Track wheels on a mower run on 6204 bearings on fixed 20 mm axles. The bearings lie flush with the ends of the wheel hubs. Wherever the axle has no collar of its own, a distance piece is needed between the outer bearing face and the fixed part beside it.

- Bearing: bore 20 mm; inner ring 28.6 mm outside; outer ring from 29.2 mm, turning with the wheel.
- The piece must touch the inner ring only.
- The hub, up to 62 mm across, must run at least 2 mm clear of the fixed part.
- An M10 screw clamps the stack with up to 15 kN.
- Mud and water reach it.
- 16 per machine, 4,800 a year.

Without a distance piece the turning hub would rub on its neighbour, and the clamp screw could load the bearing's outer ring. A plain ring solves both: bore 20.5 mm, outside 27 mm, 3 mm thick.

The outside is 1.6 mm smaller than the bearing's inner ring, so it stays off the outer ring and the seal. The bore slips over the axle with 0.5 mm of play. The thickness sets the hub's running gap at 3 mm.

One outer edge is broken by 0.5 mm, which leaves a 26 mm face on that side. Its 201 mm² carry 15 kN at 75 MPa.

At 4,800 a year it is turned and parted off from free-cutting bar, tumbled to take off burrs, and zinc-plated.

CAD program (CadQuery, mm):

```python
"""Axle ring."""

import cadquery as cq

LEAD_IN = 0.5
SPACER_OD, SPACER_BORE, RING_T = 27, 20.5, 3


def washer(bore, d, length, edge=LEAD_IN):
    """A ring on z = 0 with its upper outer edge broken and the lower edge as it is parted off."""
    return (
        cq.Workplane("XY")
        .circle(d / 2)
        .extrude(length)
        .faces(">Z")
        .edges()
        .chamfer(edge)
        .faces(">Z")
        .workplane(origin=(0, 0, length))
        .hole(bore)
    )


result = washer(SPACER_BORE, SPACER_OD, RING_T)
```
